Design the link for the two endless tracks of a small vehicle on snow. All links are alike and join to each other by hand, without loose parts; 62 are needed a year.

Measure from the link's middle line and the line of its hinges. Under pull the hinges stand 12.2 mm apart. They fold 61 degrees toward the wheels and 12 degrees away. The pull is 23 N at most.

- Sprocket: its teeth, 2.8 mm wide, push on the hinge at the middle. Its drum reaches 3.4 mm to each side and its hub 3.7 mm. The drum's surface lies 3.3 mm inside the hinges.
- Road wheels: radius 10.5 mm. They roll on two rims, 2.0 to 2.6 mm from the middle, 2.2 mm inside the hinges. Their side faces lie at 3.6 mm.
- Spikes: Technic pins, 4.8 mm, at 8 mm on each side, midway between hinges. The collar is 6.0 mm across and 1.5 mm thick, and the 5.3 mm lip catches 7.0 mm in from the collar's middle.
- Room: the body starts 20 mm from the middle.
- Upper rails: Technic beams inside the track, 4.1 to 11.9 mm from the middle on each side. Their tops lie at least 8.5 mm inside the hinges of a taut top run; a slack one slides on them. Their round ends, 3.7 mm in radius, lie about the sprocket's axle. Between them a beam end, 7.8 mm wide and 3.0 mm inside the hinges, carries the front of the top run.

Joining without loose parts means a snap hinge. One end has a 2.6 mm bar, the other two clips with a 3.0 mm bore and a 2.2 mm throat. The throat opens toward the wheels, so the pull bears on solid hooks. The drawn pitch is 12 mm, and the hinge's play makes it 12.2 mm under load.

I sinter the links in PA12, which flexes enough to snap, and lay them flat so that the pull runs along the layers. I expect the hooks to yield near 27 N, a thin margin over 23 N that needs a test.

Two runners leave 3.2 mm between them for the teeth. Their round knuckles, 2.2 mm in radius, carry the road wheels. The spike holes are reamed to 4.9 mm. Their tubes run on inward as slanted horns, 4.5 mm from the middle, which reach 3.8 mm up the wheels' sides and keep the track on.

The plate is 38 mm wide and 1.2 mm thick, with cleats 1 mm high.

The model, in build123d:

```python
"""Track link. X across the track, Y from its own hinge bar to the clips that take the next link's, Z outward."""

from build123d import *

M = 8  # hole pitch
BEAM_W, BEAM_T = 7.4, 7.8  # across the beam, and along its holes
HOLE_D, BORE_D, BORE_DEPTH = 4.9, 6.2, 0.8  # Technic pin hole and its counterbore
LINK_PITCH = 12
LINK_W = 38
HINGE_D, CLIP_D, CLIP_R = 2.6, 3, 2.9
CLIP_THROAT, CLIP_LIP = 2.2, 0.95  # the throat's width runs from the hook's lip, so far beyond the hinge, back toward the solid side
LINK_GAP = 0.5  # from the hinge to the end of the plate
PLATE_IN, PLATE_OUT, TREAD = 1.8, 3, 4  # levels above the hinge: underside, top of the plate, top of the cleats
RUNNER_IN, RUNNER_OUT, RUNNER_END, KNUCKLE_R = 1.6, 3.1, 9.2, 2.2  # two ribs under a link; the road wheels roll on their knuckles
HORN_DEPTH, HORN_D, HORN_BORE = 6, 7, 5.4  # the pin tubes end in guide horns, which reach 3.8 up the sides of the wheels
FORK_IN, FORK_OUT = 3.4, 6.1
HOOD_Z, HOOD_END = 2.5, LINK_PITCH + 0.4  # the hood over the hinge


def outline(points, plane=Plane.XY):
    with BuildSketch(plane) as sketch:
        with BuildLine():
            Polyline(*points, close=True)
        make_face()
    return sketch.sketch


def turned(points):
    """A solid of revolution about Z from (radius, z) corners."""
    with BuildPart() as part:
        revolve(outline(points, Plane.XZ), Axis.Z)
    return part.part


def link_plate():
    """The plan of a link's plate, notched for the clips of the link before and the runners of the next."""
    with BuildSketch() as sketch:
        with Locations((0, LINK_PITCH / 2)):
            Rectangle(LINK_W, LINK_PITCH - 2 * LINK_GAP)
        Rectangle(2 * FORK_OUT + 0.6, 2 * CLIP_R + 0.5, mode=Mode.SUBTRACT)
        with Locations((0, LINK_PITCH)):
            Rectangle(2 * FORK_IN, 2 * (LINK_PITCH - RUNNER_END) - 0.4, mode=Mode.SUBTRACT)
    return sketch.sketch


def spike_hole():
    """Technic pin hole through a link; on the inside its counterbore takes only a lip, and leaves a wall for the horn."""
    outer, inner = TREAD - BORE_DEPTH, TREAD - BEAM_T + BORE_DEPTH
    return turned([(0, TREAD), (BORE_D / 2, TREAD), (BORE_D / 2, outer), (HOLE_D / 2, outer), (HOLE_D / 2, inner), (HORN_BORE / 2, inner), (HORN_BORE / 2, -HORN_DEPTH), (0, -HORN_DEPTH)])


middle, cleat_w, tube = LINK_PITCH / 2, 1.1, BEAM_W / 2 - 0.1
start, end = LINK_GAP, LINK_PITCH - LINK_GAP
with BuildPart() as part:
    with BuildSketch(Plane.XY.offset(PLATE_IN)):
        add(link_plate())
    extrude(amount=PLATE_OUT - PLATE_IN)
    # three cleats on each wing, bevelled at the track's edge
    for y, inner in ((start + 0.7, FORK_OUT + 0.3), (middle, M + 3), (end - 0.7, FORK_IN)):
        for way in (1, -1):
            corners = [(inner, PLATE_OUT), (LINK_W / 2, PLATE_OUT), (LINK_W / 2 - 1.5, TREAD), (inner, TREAD)]
            extrude(outline([(way * x, z) for x, z in corners], Plane.XZ.offset(-y)), cleat_w / 2, both=True)
    with Locations((0, RUNNER_END - 0.35, PLATE_OUT)):
        Box(2 * FORK_OUT, cleat_w, TREAD - PLATE_OUT, align=(Align.CENTER, Align.CENTER, Align.MIN))
    with Locations((0, middle - 0.4, PLATE_OUT)):
        Cylinder(2.2, 0.6)
    # runners and hinge bar
    for way in (1, -1):
        with BuildSketch(Plane.YZ.offset(way * (RUNNER_IN + RUNNER_OUT) / 2)):
            Circle(KNUCKLE_R)
            Polygon((0, -0.2), (RUNNER_END, -0.2), (RUNNER_END, KNUCKLE_R), (0, KNUCKLE_R), align=None)
        extrude(amount=(RUNNER_OUT - RUNNER_IN) / 2, both=True)
    Cylinder(HINGE_D / 2, 2 * FORK_OUT, rotation=(0, 90, 0))
    # fork with two clips, open toward the wheels so that the pull of the track bears on solid hooks
    for way in (1, -1):
        with BuildSketch(Plane.YZ.offset(way * (FORK_IN + FORK_OUT) / 2)):
            with Locations((LINK_PITCH, 0)):
                Circle(CLIP_R)
            Polygon((middle + 2.5, -CLIP_D / 2), (LINK_PITCH, -CLIP_D / 2), (LINK_PITCH, CLIP_R), (end - 1.2, TREAD), (middle + 2.5, TREAD), align=None)
            with Locations((LINK_PITCH, 0)):
                Circle(CLIP_D / 2, mode=Mode.SUBTRACT)
            with Locations((LINK_PITCH + CLIP_LIP, 0)):
                Rectangle(CLIP_THROAT, 2 * CLIP_R, align=(Align.MAX, Align.MAX), mode=Mode.SUBTRACT)
        extrude(amount=(FORK_OUT - FORK_IN) / 2, both=True)
    hood = [(end - 2.2, HOOD_Z), (HOOD_END, HOOD_Z), (HOOD_END, PLATE_OUT + 0.2), (end - 0.2, TREAD), (end - 2.2, TREAD)]
    extrude(outline(hood, Plane.YZ), FORK_OUT, both=True)
    # two Technic pin holes; their tubes are cut off aslant, into horns that guide the track on the wheels and slide on the upper rails
    with Locations((-M, middle), (M, middle)):
        add(turned([(0, -HORN_DEPTH), (HORN_D / 2, -HORN_DEPTH), (HORN_D / 2, PLATE_OUT), (tube, PLATE_OUT), (tube, TREAD), (0, TREAD)]))
        add(spike_hole(), mode=Mode.SUBTRACT)
    for way in (1, -1):
        slant = [(M - HORN_BORE / 2, -HORN_DEPTH), (M, TREAD - BEAM_T), (2 * M, TREAD - BEAM_T), (2 * M, -HORN_DEPTH)]
        extrude(outline([(way * x, z) for x, z in slant], Plane.XZ.offset(-middle)), M, both=True, mode=Mode.SUBTRACT)

result = part.part
```
